- Function: end stop for a stage light's tilting head, and carrier of its home magnet. It stays still on the yoke's arm.
- Datum: the tilt axis; 90° is straight up.
- Mounts on: a round seat with a 42 mm pilot, three M3 screws on a 48 mm circle at 20, 160 and 270°, with spacers 5 mm across behind.
- Stops: a steel post, 12 mm across, that circles with the head at 35.5 mm radius. It hangs straight down at mid-travel. It must run free for 135° to each side and be stopped at 135.5°.
- Home sensor: passes a 3 mm magnet, 2 mm thick, at 32.5 mm radius, straight up.
- Worst load: 10.5 N m when someone pushes the head against the stop.
- Dry, warm surroundings.
- 2,000 a year.

Both stops can be the two flanks of one flat plate, so I laser-cut it from 2 mm steel; nothing needs folding.

At 135.5° the post's centre is 44.5° from straight up, and its own radius covers asin(6 / 35.5) = 9.7°. The flanks therefore lie 34.8° to each side of the top. They are radial, so the post meets them squarely, 35 mm from the axis, with 10.5 N m / 35 mm = 300 N. The sector runs out to 37.5 mm, past the contact.

The rest is a ring of 28.5 mm radius round the screws. Its 42.2 mm hole sits on the pilot, which takes the sideways force, while the screws only hold the torque.

A 3.1 mm hole takes the magnet, which is as thick as the plate and lies flush. The plate is symmetrical about the vertical, so it may be fitted with either face outward.

CAD program (build123d, mm):

```python
"""Stop sector. On the left seat; the head's stop post meets its flanks just past each end of travel."""

import math
from build123d import *

TILT_TRAVEL = 270
HUB_R = 39
PLATE_T = 2
M3_CLEAR = 3.4
MAGNET_HOLE = 3.1
SEAT_D = 54
SEAT_PILOT = 42
SEAT_PCD = 48
SEAT_ANGLES = (20, 160, 270)
TILT_STOP_R = 35.5
TILT_STOP_D = 12
OVERRUN = 0.5
SECTOR_R = 37.5
TILT_HALL_Z = 32.5


def polar(r, angle):
    return r * math.cos(math.radians(angle)), r * math.sin(math.radians(angle))


def outline(points, radius=0):
    """A polygon with rounded corners."""
    area = sum(a[0] * b[1] - b[0] * a[1] for a, b in zip(points, [*points[1:], points[0]]))
    with BuildSketch() as sketch:
        Polygon(*(points if area > 0 else points[::-1]), align=None)
        if radius:
            fillet(sketch.vertices(), radius)
    return sketch.sketch


def holes(d, places):
    with BuildSketch() as sketch:
        with Locations(*places):
            Circle(d / 2)
    return sketch.sketch


SEAT_SCREWS = [polar(SEAT_PCD / 2, a) for a in SEAT_ANGLES]

flank = 180 - TILT_TRAVEL / 2 - OVERRUN - math.degrees(math.asin(TILT_STOP_D / 2 / TILT_STOP_R))
with BuildPart() as sector:
    with BuildSketch():
        Circle(SECTOR_R)
        add(outline([(0, 0), polar(2 * HUB_R, 90 - flank), polar(2 * HUB_R, 90 + flank)]), mode=Mode.INTERSECT)
        Circle(SEAT_D / 2 + 1.5)
        for d, places in ((SEAT_PILOT + 0.2, [(0, 0)]), (M3_CLEAR, SEAT_SCREWS), (MAGNET_HOLE, [(0, TILT_HALL_Z)])):
            add(holes(d, places), mode=Mode.SUBTRACT)
    extrude(amount=PLATE_T)

result = sector.part
```
